Three panel sockets, one for mains and two for data, sit in a row at the back of a stage light, in a folded steel panel 1.5 mm thick. There is no room behind it for a spanner. Design what their screws go into.

Datum is the middle socket's centre. The others are 36 mm to each side. Every socket has a round body of 23.6 mm that reaches 24 mm back through the panel, and two M3 × 8 screws, at 12 mm across and 9.5 mm up, and at the opposite corner. The socket's own flange is 2 mm thick. Behind the panel you have 18 mm above the row of centres, 19 mm below, and 67 mm to each side.

A tug of 100 N on a plug must not pull a socket out, and sockets get replaced in service. 3,000 lamps a year, one row each.

Six loose nuts would each need holding in a space that no tool reaches. One tapped plate serves all six screws and can't turn.

It is laser-cut from 3 mm mild steel, S235, then drilled, tapped M3 and zinc-plated. Flange and panel use 3.5 mm of each 8 mm screw. The remaining 4.5 mm fills the plate's whole thickness and shows 1.5 mm behind it. Steel threads bear repeated changes of socket.

Three 24.4 mm holes clear the 23.6 mm bodies by 0.4 mm a side. The plate measures 106 × 31 mm with 3 mm corners, inside the room given. That leaves 3.3 mm of steel above and below each hole and 11.6 mm between holes. The threads lie in the wider corners, 6 mm from the long edges.

The part in FreeCAD (millimetres):

```python
"""Nut plate. Behind the socket panel, where no spanner has room; tapped M3."""

import FreeCAD as App
import Part
from FreeCAD import Vector

socket_xs = (36, 0, -36)
socket_screws = [(12, 9.5), (-12, -9.5)]
nut_plate_t = 3

plate = Part.makeBox(106, 31, nut_plate_t, Vector(-106 / 2, -31 / 2, 0))
upright_edges = [
    e for e in plate.Edges
    if abs(e.Vertexes[0].Z - e.Vertexes[1].Z) > nut_plate_t / 2
]
plate = plate.makeFillet(3, upright_edges)

holes = [
    Part.makeCylinder(12.2, nut_plate_t + 2, Vector(x, 0, -1))
    for x in socket_xs
]
holes += [
    Part.makeCylinder(1.5, nut_plate_t + 2, Vector(x + sx, sy, -1))
    for x in socket_xs
    for sx, sy in socket_screws
]
plate = plate.cut(holes)

result = plate
Part.show(result)
```
